In each leg of a bicycle's suspension fork, a ground and chromed steel tube of 28.5 mm slides 70 mm in and out, guided by this piece. From the leg's top downward, the aluminium bore measures 35.5 mm to a depth of 125 mm, where it steps in to 34.3 mm, and a groove 36.5 mm in diameter lies between 4 and 7 mm. A kerb puts 500 N sideways on the leg at the wheel axle, 299 mm below the top; grease is present, some grit gets past the wiper, and 60,000 are used a year.

Length is what keeps the pressure down. With the guide filling all 125 mm of the bore, the kerb load gives about 1.2 kN at its lower edge and 0.7 kN at the top. A guide only 30 mm long would see 4.5 kN at its upper edge. Spread over the lowest 10 mm, 1.2 kN is about 4 MPa, which acetal carries, and acetal slides well on chrome.

It is moulded as one sleeve with a wall of 3.4 mm, round two tapered cores, then bored to 28.7 mm, because the cores' draft would leave the fit loose at both ends. That gives 0.2 mm of play on the diameter.

The sleeve rests on the bore's step. A barb 36.2 mm in diameter, sloped below and square above, snaps into the groove and stops the sliding tube from dragging the sleeve out. A 2 mm lead at the top of the bore guides the tube in.

The model, in OpenSCAD:

```openscad
// Guide bush.

$fn = 96;

BUSH_D = 35.5;
BUSH_L = 125;
BARB_AT = 4;
BARB_L = 3;
CLAMP_D = 28.6;
STANCHION_D = 28.5;

// A half section of [diameter, z] corners, revolved about Z.
module turned(corners) {
    rotate_extrude()
        polygon([for (c = corners) [c[0] / 2, c[1]]]);
}

d = BUSH_D - 0.04;

// its barb snaps into the groove of the leg
turned([
    [STANCHION_D + 0.2, -BUSH_L],
    [d, -BUSH_L],
    [d, -BARB_AT - BARB_L],
    [BUSH_D + 0.7, -BARB_AT - 1],
    [BUSH_D + 0.7, -BARB_AT - 0.2],
    [d, -BARB_AT - 0.2],
    [d, 0],
    [CLAMP_D + 2, 0],
    [STANCHION_D + 0.2, -2],
]);
```
